- One of two pieces that tie a robot's boom to its cross tube, one on each side of the boom. 400 a year.
- Datum: where the boom's side meets the plane of the cross tube's top, midway across the cross tube; x away from the boom, y along it, z up.
- Boom: 25 square tube, z 2.5 to 27.5, with 4.1 holes at z 16, y -33, 0 and 33.
- Cross tube: 100 wide, 1.5 wall. M5 screws come up from inside at x 17.5, y ±33. Rivet heads of 8.4 stand up at x 17.5, y ±12. There is a 4.1 hole at x 39.5, y 0. A 6 drain hole, at x 39.5, y 36 on one side of the boom and y -36 on the other, must stay open.
- Room on the tube: x up to 50, y ±43.
- Loads: 30 N m of pitching torque on the pair, or 30 N m of twist about the boom.
- Wet, outdoors.

Two flat faces at a right angle call for one laser-cut blank with one bend, in 3 mm 5052-H32, which bends without cracking at a 4 mm inner radius.

Pitching gives each gusset 15 N m. Over 66 mm between its screws that is 227 N each, which is mild.

Twist decides the foot. The pair rocks on one toe, 60.5 mm from the boom's middle, against the screws 30 mm out on the other side: 30,000 / 90.5 = about 330 N. At the pressed side's screw line, 330 N x 30.5 mm bends a net width of 51 mm, at about 130 MPa. That is below yield, and it is why the foot reaches 48 mm out and is 82 mm long. Its outer corners are cut away, which leaves the drain hole open, 6.7 mm clear of the edge, on either side of the boom.

Two 9 mm holes drop over the rivet heads and locate the piece. The M5 threads are clinch nuts in 6.4 mm holes, because nobody can hold a nut there later.

The part in build123d (millimetres):

```python
"""Gusset. An angle along y; its heel lies on the origin, against the boom tube."""

from build123d import *

RIVET_HOLE = {3.2: 3.3, 4: 4.1}
CLINCH = {4: (5.4, 7.9), 5: (6.4, 8.7)}  # hole in the sheet, body
FLOOR_Z = -35  # top of the cross tube; this and GUSSET_WEB_Z are heights in the robot's own frame
ROW, FOOT_L = 33, 82  # screws and rivets stand near its walls, in feet that end short of its edges
SPINE = 25
GUSSET_T, GUSSET_R, GUSSET_W, GUSSET_H = 3, 4, 48, 25
GUSSET_SCREW_X, GUSSET_RIVET_X = 30, 52  # both X from the boom's middle: two screws, through a backing plate inside the cross tube, carry the boom, and a rivet pins the gusset's toe
GUSSET_WEB, GUSSET_WEB_Z = (-ROW, 0, ROW), -19
BACKING_RIVET_PITCH, PAD_HOLE = 24, 9  # the heads of the backing plate's rivets stand in these holes, and locate the gusset


def bent_section(points, thickness, radius, plane):
    """A bent strip from the side. The points run anticlockwise along its outside; radius is the inner one."""
    with BuildSketch(plane) as section:
        with BuildLine():
            FilletPolyline(*points, radius=radius + thickness)
            offset(amount=thickness, side=Side.LEFT)
        make_face()
    return section.sketch


half = FOOT_L / 2
with BuildPart() as gusset:
    extrude(bent_section([(0, GUSSET_H), (0, 0), (GUSSET_W, 0)], GUSSET_T, GUSSET_R, Plane.XZ), amount=half, both=True)
    with BuildSketch() as plan:
        Polygon((0, -half), (22, -half), (GUSSET_W, -12), (GUSSET_W, 12), (22, half), (0, half), align=None)
        fillet(plan.vertices().group_by(Axis.X)[1] + plan.vertices().group_by(Axis.X)[2], 6)
        with Locations((GUSSET_SCREW_X - SPINE / 2, 0)):
            with GridLocations(0, 2 * ROW, 1, 2):
                Circle(CLINCH[5][0] / 2, mode=Mode.SUBTRACT)
            with GridLocations(0, BACKING_RIVET_PITCH, 1, 2):
                Circle(PAD_HOLE / 2, mode=Mode.SUBTRACT)
        with Locations((GUSSET_RIVET_X - SPINE / 2, 0)):
            Circle(RIVET_HOLE[4] / 2, mode=Mode.SUBTRACT)
    extrude(amount=GUSSET_H, mode=Mode.INTERSECT)
    fillet(gusset.edges().filter_by(Axis.X).group_by(Axis.Z)[-1], 3)
    with BuildSketch(Plane.YZ):
        with Locations(*[(y, GUSSET_WEB_Z - FLOOR_Z) for y in GUSSET_WEB]):
            Circle(RIVET_HOLE[4] / 2)
    extrude(amount=GUSSET_T, mode=Mode.SUBTRACT)

result = gusset.part
```
